This base carries a hand-worked robot arm indoors, on 2 mm foam feet; 50,000 are needed a year. From the arm's turning axis at table level (x rearward, z up), five lever units, fitted without tools, stand at y −87, −55, 23, 55 and 87: rails rest at z 4 from x 55.5 to 159, end toes reach z 14, and keys at x 96–108, 7.6–11.2 mm either side, reach z 2.2. Hands push with 12 N, 56 mm from pivots at x 135, z 17; in lanes −87, −55 and 87, 9 mm lever tails with 3 mm end radius stop at lever angles of 96°, 121° and 61°. Screws from below hold a 45 mm radius drum at (0, 33) and (±28.5, −16.5), z 37, and a cover at x 72 and 160, y −30 and −2, z 10; a 3 mm hexagon bar turns at z 16 from (−18, −28) to (179, −16), its 21.8 mm worm centred at (2, −27), and a sprung 6.4 mm journal stands at (186, −16).

One tray holds every interface, so the lanes, bar and drum line up without adjustment. It is injection moulded in ABS, which is stiff enough for a 2 mm floor and springy enough for hooks.

Each lever unit snaps under two hooks, 22 mm wide and 1.5 mm thick, that catch its toes by 0.8 mm. Over 10 mm of free height that bends them to about 2 % strain. A window under each hook lets the mould's core form the barb, so the tool needs no slides. The hand's push along the rails goes into slots round their keys, so the hooks only hold the unit down.

The bar lies in open half-bearings on cross walls, so it drops in from above; two of these walls and their buttresses take the worm's thrust. Small blocks in three lanes stop the lever tails. The screw towers are hollow from below, up to z 37 under the drum, so that 8 mm screws reach.

Inside both front ledges, the hollow's face toward the drum leans away from the turning axis as it rises, from 48.5 mm at z 2 to 48.7 mm at z 17.3, so that the core draws out downward. With its 0.7° draft the other way, it would lie at 49.0 mm at z 2 but 48.8 mm at z 17.3, an undercut of 0.19 mm that would hold the core. The wall between hollow and drum is 2.7 mm thick.

CAD program (CadQuery, mm):

```python
"""Deck. The tray under the levers, with a ledge along its front and rear; its tongue is the pedestal's floor."""

import math
import cadquery as cq

WALL = 1.7
RIB = 1.2
DRAFT = 0.7
PLAY = 0.2
LEAD_IN = 0.3
FOAM = 2
CLEAR_D = 2.6
HEAD_ROOM_D = 5.3
WELL_D = 7.6
SEAT = 2
SHOULDER = (23, 72)
LEAN = 8.5
SHOULDER_RANGE = (-39, 6)
ROLL_RANGE = (0, 180)
SLAVE_BORE = 10
MASTER_BORE = 12
SLAVE_SHUT = 50.9  # from trunnions to tee, with the piston home
FLOOR_Z, FLOOR_TOP, RIM_TOP = FOAM, 4, 12
DECK_HALF, DECK_REAR, DECK_FRONT, DECK_DISC = 105, 172, 38, 41
FRONT_LEDGE, REAR_LEDGE = 21, 16
SPINE_Y = -16
LANES = (-87, -55, 23, 55, 87)  # grip, roll, pitch, elbow, shoulder
CATCH_TOP, CATCH_T, CATCH_HALF, BARB = 14, 1.5, 11, 0.8
PEDESTAL_SCREWS = [(0, 33), (-28.5, -16.5), (28.5, -16.5)]
SPINE_SCREWS = [(x, SPINE_Y + y) for x in (72, 160) for y in (-14, 14)]
PEDESTAL_TOWER, SPINE_TOWER = 37, 10
LEVER_PIVOT, MASTER_PIVOT = (135, 17), (66, 13)
LEVER_BACK, LEVER_FRONT, GRIP_LEVER_FRONT = 44, 134, 96
TAIL, TAIL_R, TAIL_BLOCK_TOP = 9, 3, 10
LEVER_HALF = 4.2
FORK_HALF = 1.8
CRANK = 16.8
CHEEK_R = 22
CHEEK_SEAM = 7.6
CHEEK_OUT = 12.5
CHEEK_FRONT, CHEEK_REAR = 55.5, 159
RAIL_OUT, RAIL_KEY = 11.2, (96, 108)  # the key under each rail stands in a slot of the deck
MODULE = 1.25
TEETH = 16
WHEEL_TEETH = 34
PITCH_R, WHEEL_R = MODULE * TEETH / 2, MODULE * WHEEL_TEETH / 2
WORM_R = 6
BAR_Z = 16
BAR_HOLE = 3.8
LONG_BAR = 197
MITRE_FACE, MITRE_HUB = 3, 4
WORM_SADDLE, MID_SADDLE, SADDLE_T = 12, 99, 2  # along the bar from the worm
KNOB_X = 186
KNOB_STEP = 8.5
DOG_JOURNAL_D = 6.4
PEDESTAL_R = 45
LIFT_FOOT, LIFT_TEE = (-28, 70), (0, 48)  # the shoulder's cylinder
GUIDE_Y = -2
POST_HALF = 10
RACK_MODULE = 1
PINION_TEETH = 18
BAR_SKEW = math.degrees(math.atan2(SPINE_Y, KNOB_X) + math.asin((WORM_R + WHEEL_R) / math.hypot(KNOB_X, SPINE_Y)))  # the long bar is tangent to the wheel
BAR_RUN = math.sqrt(KNOB_X ** 2 + SPINE_Y ** 2 - (WORM_R + WHEEL_R) ** 2)  # from the worm to the knob's axis
BAR_FROM, GEAR_SADDLE = BAR_RUN - PITCH_R + MITRE_FACE - LONG_BAR, BAR_RUN - PITCH_R - MITRE_HUB - PLAY - SADDLE_T / 2
PINION_R = RACK_MODULE * PINION_TEETH / 2
ROLL_STROKE = math.radians(ROLL_RANGE[1] - ROLL_RANGE[0]) * PINION_R


def outline(*corners):
    """A wire through corners (x, y), or (x, y, radius) where one is rounded."""
    wire = cq.Wire.makePolygon([cq.Vector(c[0], c[1], 0) for c in corners], close=True)
    for x, y, radius in [c for c in corners if len(c) > 2]:
        wire = wire.fillet2D(radius, [v for v in wire.Vertices() if math.dist((v.X, v.Y), (x, y)) < 1e-4])
    return wire


def belt(*wheels):
    """A wire wrapped anticlockwise round circles (x, y, radius); one without a radius is a corner."""
    wheels, normals = [(*w, 0)[:3] for w in wheels], []
    for (ax, ay, ra), (bx, by, rb) in zip(wheels, wheels[1:] + wheels[:1]):
        normals.append(math.atan2(by - ay, bx - ax) - math.acos((ra - rb) / math.hypot(bx - ax, by - ay)))
    plan = cq.Workplane("XY")
    for k, (x, y, radius) in enumerate(wheels):
        turn = (normals[k] - normals[k - 1]) % math.tau
        start, middle, end = [(x + radius * math.cos(t), y + radius * math.sin(t)) for t in (normals[k - 1], normals[k - 1] + turn / 2, normals[k])]
        plan = plan.lineTo(*start) if k else plan.moveTo(*start)
        if radius:
            plan = plan.threePointArc(middle, end)
    return plan.close().val()


def rect(x0, x1, y0, y1):
    (x0, x1), (y0, y1) = sorted((x0, x1)), sorted((y0, y1))
    return outline((x0, y0), (x1, y0), (x1, y1), (x0, y1))


def strip(a, b, width):
    """A rib's plan from a to b."""
    scale = width / 2 / math.dist(a, b)
    dx, dy = (b[1] - a[1]) * scale, (a[0] - b[0]) * scale
    return outline((a[0] + dx, a[1] + dy), (b[0] + dx, b[1] + dy), (b[0] - dx, b[1] - dy), (a[0] - dx, a[1] - dy))


def inset(wire, by):
    return wire.offset2D(-by, "intersection")[0]


def prism(wire, z0, z1, draft=DRAFT, bevel=0):
    """The plan, laid at z0 and drawn to z1 with draft; its upper edge may be bevelled."""
    solid = (
        cq.Workplane("XY", origin=(0, 0, z0))
        .add(wire.moved(cq.Location(cq.Vector(0, 0, z0))))
        .toPending()
        .extrude(z1 - z0, taper=draft)
    )
    if bevel:
        solid = solid.faces(">Z").edges().chamfer(bevel)
    return solid.val()


def cone(d, z0, z1, at=(0, 0), draft=DRAFT):
    """A round boss or pocket, d wide at z0 and drawn to z1 with draft."""
    height = abs(z1 - z0)
    way = cq.Vector(0, 0, 1 if z1 > z0 else -1)
    return cq.Solid.makeCone(d / 2, d / 2 - height * math.tan(math.radians(draft)), height, cq.Vector(at[0], at[1], z0), way)


def group(solids):
    return cq.Workplane("XY").newObject(list(solids))


def polar(radius, angle, centre=(0, 0)):
    return centre[0] + radius * math.cos(math.radians(angle)), centre[1] + radius * math.sin(math.radians(angle))


def flipped(corners):
    """The corners mirrored in y, and still anticlockwise."""
    return [(c[0], -c[1], *c[2:]) for c in reversed(corners)]


def catch(x, way, y):
    """A hook on the deck's floor at x whose barb points that way, over a cheek's toe."""
    back, tip, ledge, top = x - way * CATCH_T, x + way * (PLAY + BARB), CATCH_TOP + 0.15, CATCH_TOP + 3.5
    side = [(back - way * 0.3, FLOOR_TOP - 1), (x - way * 0.15, FLOOR_TOP - 1), (x, ledge), (tip, ledge), (tip, ledge + 0.8), (x - way * 0.4, top), (back, top)]
    return (
        cq.Workplane("XZ", origin=(0, y, 0))
        .polyline(side)
        .close()
        .extrude(15, both=True)
        .intersect(group([prism(rect(x - 5, x + 5, y - CATCH_HALF, y + CATCH_HALF), FLOOR_TOP - 1, top + 1)]))
        .val()
    )


# The plan of the long bar: x runs along it, from the worm to the knob.
BAR = cq.Location(cq.Plane(origin=(*polar(WORM_R + WHEEL_R, BAR_SKEW - 90), 0), xDir=(*polar(1, BAR_SKEW), 0), normal=(0, 0, 1)))


def bar_saddle(x, z0):
    """A cross wall from z0 to the long bar's axis, with half its bearing."""
    thick = SADDLE_T + abs(z0 - BAR_Z) / 60
    wall = prism(rect(x - thick / 2, x + thick / 2, -5, 5), z0, BAR_Z, draft=0.6)
    bearing = cq.Workplane("YZ", origin=(x - 3, 0, BAR_Z)).circle(BAR_HOLE / 2).extrude(6)
    return wall.cut(bearing.val()).moved(BAR)


def lift_out(shoulder):
    """How far the shoulder's rod stands out at that angle."""
    return math.dist(polar(LIFT_TEE[1], 90 - LEAN - shoulder, SHOULDER), LIFT_FOOT) - SLAVE_SHUT


AREA_RATIO = (MASTER_BORE / SLAVE_BORE) ** 2
CRANK_BASE = math.dist(LEVER_PIVOT, MASTER_PIVOT)
CRANK_SLOPE = math.degrees(math.atan2(LEVER_PIVOT[1] - MASTER_PIVOT[1], LEVER_PIVOT[0] - MASTER_PIVOT[0]))


def master_span(lever):
    return math.dist(polar(CRANK, lever, LEVER_PIVOT), MASTER_PIVOT)


def lever_angle(start, stroke):
    """Where a lever that was at start stands once its slave has gone out by stroke."""
    span = master_span(start) - stroke / AREA_RATIO
    return CRANK_SLOPE + math.degrees(math.acos((span ** 2 - CRANK_BASE ** 2 - CRANK ** 2) / (2 * CRANK_BASE * CRANK)))


corners = [(DECK_REAR - 3, DECK_HALF - 3, 3), (DECK_FRONT + 3, DECK_HALF - 3, 3), (16, 36)]
wings = belt((KNOB_X, SPINE_Y, 17.5), *corners, *flipped(corners))
front = [(18, 42), (30, 31), (42, 31), (52, 66), (52, DECK_HALF - 0.5), (DECK_FRONT + 1.5, DECK_HALF - 0.5, 2)]
pocket_plan = [(27, 50), (41, 45), (48, 68), (48, 98), (41.5, 98)]
rear = [[(174, 5), (196.5, 5), (DECK_REAR - 1, DECK_HALF - 0.5, 2), (163, DECK_HALF - 0.5)], [(163, -DECK_HALF + 0.5), (DECK_REAR - 1, -DECK_HALF + 0.5, 2), (194.5, -37), (174, -37)]]
slots = [strip((181, 22), (175.5, 47), 3), strip((173.5, 56), (168.5, 81), 3), strip((179, -49), (174.5, -64), 3), strip((172.5, -70), (168.5, -85), 3)]
collar_plan = [(18.5, 40), (32, 30), (44, 30), (40, 40), (21, 48)]
ledges = [(outline(*plan), FRONT_LEDGE) for plan in (front, flipped(front))] + [(outline(*plan), REAR_LEDGE) for plan in rear]
blocks = [
    (LANES[0], GRIP_LEVER_FRONT, 1),
    (LANES[1], lever_angle(LEVER_BACK, ROLL_STROKE), 1),
    (LANES[4], lever_angle(LEVER_FRONT, lift_out(SHOULDER_RANGE[0]) - lift_out(SHOULDER_RANGE[1])), -1),
]
knob = (KNOB_X, SPINE_Y)
drum = cone(2 * PEDESTAL_R + 2.6, 2 * FRONT_LEDGE, FLOOR_TOP, draft=0.6)

# the tray
part = group([prism(wings, FLOOR_Z, RIM_TOP)])
part = part.cut(group([prism(inset(wings, WALL + 0.2), RIM_TOP, FLOOR_TOP)]))

# the ledges, and the collar between them and the pedestal
part = part.union(group(prism(plan, FLOOR_TOP, top, bevel=1) for plan, top in ledges))
collar = cone(2 * PEDESTAL_R + 8.6, FLOOR_TOP, 2 * FRONT_LEDGE)
part = part.union(group(prism(outline(*plan), FLOOR_TOP, FRONT_LEDGE + 6).intersect(collar) for plan in (collar_plan, flipped(collar_plan))))
core = cone(2 * PEDESTAL_R + 8, 40, 0)  # narrows downward, so that the hollow widens the way its core leaves
for plan, top in ledges:
    hollow = prism(inset(plan, WALL), FLOOR_Z, top - WALL - 2 * (top == FRONT_LEDGE))
    part = part.cut(group([hollow.cut(core)]))
part = part.cut(group([drum]))
part = part.union(cq.Workplane("XY", origin=(0, 0, FLOOR_Z)).circle(DECK_DISC).extrude(FLOOR_TOP - FLOOR_Z))
guard = prism(rect(30, 60, GUIDE_Y + POST_HALF + 2, 31), FLOOR_TOP, FRONT_LEDGE + 6)
part = part.union(group([guard.intersect(cone(2 * PEDESTAL_R + 6.2, FLOOR_TOP, 2 * FRONT_LEDGE)).cut(drum)]))

# the front ledge's pockets, with a boss and ribs in each
part = part.cut(group(prism(outline(*plan), FRONT_LEDGE, FRONT_LEDGE - 2, draft=0) for plan in (pocket_plan, flipped(pocket_plan))))
for side in (1, -1):
    boss = cq.Workplane(obj=cone(11, FRONT_LEDGE - 2.5, FRONT_LEDGE + 1, (41, side * 72))).faces(">Z").edges().chamfer(0.6)
    part = part.union(boss)
    part = part.cut(group([cone(7.5, FLOOR_Z, FRONT_LEDGE - 0.8, (41, side * 72))]))
    part = part.union(group(
        prism(strip((x0, side * y0), (x1, side * y1), RIB + 0.2), FRONT_LEDGE - 0.5, FRONT_LEDGE + 2.4, draft=0, bevel=0.3)
        for x0, y0, x1, y1 in ((25.6, 50.5, 32.6, 73.5), (42, 43.5, 48.7, 66))
    ))
    part = part.union(group([prism(rect(33.5, 38.5, side * 53, side * 57.5), FRONT_LEDGE - 2.5, FRONT_LEDGE - 1.2, draft=0)]))
part = part.cut(group(prism(slot, REAR_LEDGE, REAR_LEDGE - 3, draft=0) for slot in slots))

# the lanes' fences and catches
part = part.union(group(
    prism(rect(76, 150, y + side * (CHEEK_OUT + 0.15), y + side * (CHEEK_OUT + 1.55)), FLOOR_TOP, FLOOR_TOP + 3, draft=0)
    for y in LANES for side in (1, -1)
))
hooks = [(x, way, y) for y in LANES for x, way in ((CHEEK_FRONT - PLAY, 1), (CHEEK_REAR + PLAY, -1))]
part = part.union(group(catch(*hook) for hook in hooks))
part = part.cut(group(
    prism(rect(x - way * 0.14, x + way * 2.4, y - CATCH_HALF - 0.5, y + CATCH_HALF + 0.5), FLOOR_Z, FLOOR_TOP, draft=0)
    for x, way, y in hooks
))

# the screws' towers
for places, top in ((PEDESTAL_SCREWS, PEDESTAL_TOWER), (SPINE_SCREWS, SPINE_TOWER)):
    part = part.union(group(cone(WELL_D + 1.2 + top / 40, FLOOR_TOP, top, at) for at in places))
    part = part.cut(group(cone(HEAD_ROOM_D + 0.6 + top / 40, FLOOR_Z, top - SEAT, at) for at in places))
    part = part.cut(cq.Workplane("XY", origin=(0, 0, top - SEAT)).pushPoints(places).circle(CLEAR_D / 2).extrude(SEAT))
part = part.cut(group(
    prism(rect(RAIL_KEY[0] - 0.1, RAIL_KEY[1] + 0.1, y + side * (CHEEK_SEAM - 0.3), y + side * (RAIL_OUT + 0.3)), FLOOR_TOP, FLOOR_Z, draft=0)
    for y in LANES for side in (1, -1)
))

# the long bar's bearings
part = part.union(group(bar_saddle(x, FLOOR_TOP) for x in (-WORM_SADDLE, WORM_SADDLE, MID_SADDLE, GEAR_SADDLE)))
part = part.union(group(
    prism(rect(end * WORM_SADDLE, end * (WORM_SADDLE + 8.5), side * 3, side * 4.6), FLOOR_TOP, BAR_Z - 0.5).moved(BAR)
    for end in (1, -1) for side in (1, -1)
))  # take the worm's thrust
part = part.union(group([prism(rect(BAR_FROM - 2.1, BAR_FROM - 0.2, -5, 5), FLOOR_TOP, BAR_Z + 2).moved(BAR)]))  # ends the bar's travel
part = part.union(group(
    prism(rect(GEAR_SADDLE - 0.9, GEAR_SADDLE + 0.9, side * BAR_HOLE / 2, side * 4.7), BAR_Z, BAR_Z + 2.8, draft=0).moved(BAR)
    for side in (1, -1)
))

for y, angle, way in blocks:  # three levers end their travel here, short of the cheeks' posts
    reach = polar(-TAIL, angle, LEVER_PIVOT)[0] + way * (TAIL_R - 0.02)
    part = part.union(group(
        prism(rect(reach, LEVER_PIVOT[0] + way * (CHEEK_R - 2.8), y + side * (FORK_HALF + 0.2), y + side * LEVER_HALF), FLOOR_TOP, TAIL_BLOCK_TOP)
        for side in (1, -1)
    ))

# the knob's seat, with a lead-in at its mouth
part = part.union(group(prism(strip(knob, polar(12.5, angle, knob), 1.4), FLOOR_TOP, FLOOR_TOP + 2.9, draft=0) for angle in range(-120, 121, 60)))
part = part.union(group([cone(DOG_JOURNAL_D + 3.6, FLOOR_TOP, KNOB_STEP, knob)]))
seat_r, slope = (DOG_JOURNAL_D + 0.3) / 2, math.tan(math.radians(DRAFT))
seat = (
    cq.Workplane("XZ", origin=(KNOB_X, SPINE_Y, 0))
    .polyline([
        (0, KNOB_STEP),
        (seat_r + LEAD_IN, KNOB_STEP),
        (seat_r - slope * LEAD_IN, KNOB_STEP - LEAD_IN),
        (seat_r - slope * (KNOB_STEP - FLOOR_TOP), FLOOR_TOP),
        (0, FLOOR_TOP),
    ])
    .close()
    .revolve(360, (0, 0, 0), (0, 1, 0))
)
part = part.cut(seat)

result = part
```
